A steel lug stands on top of each track beam and takes the thrust of the track's recoil spring. Two side pieces per lug must lead that thrust into the beam; this is one of them, 400 a year.

Datum: the beam's axis, at the lug's rear face. The beam is 80 wide, 60 high, with a 5 mm wall, and its sides are flat to 20 above the axis. The lug is 20 thick and 80 wide, with straight sides up to 80. The spring pushes it rearward with up to 25.7 kN at a height of 70. The spring is 70 across and reaches 74 ahead of the lug.

Close outside the beam, a lower roller wheel rises to 7 above the axis, from 7 to 152 ahead of the datum. An upper one ends 27 behind it. Expect mud and stones.

Left alone, the lug would rock on a 5 mm roof. I want the load in the beam's side walls, so the gusset is a flat plate that lies against the beam's side and the lug's edge together.

It is laser-cut from 12 mm S355. The lower edge is at 15: that overlaps the flat of the wall, yet stays 8 above the lower wheel. The plate runs 90 forward, because the thrust tips the lug backward and tries to lift the front. Half the thrust, 12.9 kN at 40 above the beam's top, bends the 98 x 12 section there by 27 MPa.

Behind the lug it projects only 8, room for a weld and still 19 from the upper wheel. The same 8 is left ahead of the lug at the top, where the edge slopes down to the nose. Its inner face stays 5 clear of the spring. The upper corners are rounded.

The part in CadQuery (millimetres):

```python
"""Lug gusset. Leads the lug's thrust into a side wall of the beam.

x runs forward from the lug's rear face and y up from the height of the beam's axis; z = 0 is a face of the plate.
"""

import cadquery as cq

PLATE_T = 12
BEAM = (80, 60, 4)  # width and height of the beam; the 4 is the wall of the frame's lighter tubes and is not used here
BEAM_H = BEAM[1]
LUG_T = 20
LUG_SIDE = 80
GUSSET_LOW, GUSSET_L, GUSSET_LAND = 15, 90, 8

corners = [(-GUSSET_LAND, GUSSET_LOW), (GUSSET_L, GUSSET_LOW), (GUSSET_L, BEAM_H / 2 + GUSSET_LAND), (LUG_T + GUSSET_LAND, LUG_SIDE), (-GUSSET_LAND, LUG_SIDE)]
p = cq.Workplane("XY").polyline(corners).close().extrude(PLATE_T)
for index, radius in {2: 6, 3: 10, 4: 4}.items():
    p = p.edges(cq.selectors.NearestToPointSelector((*corners[index], PLATE_T / 2))).fillet(radius)

result = p
```
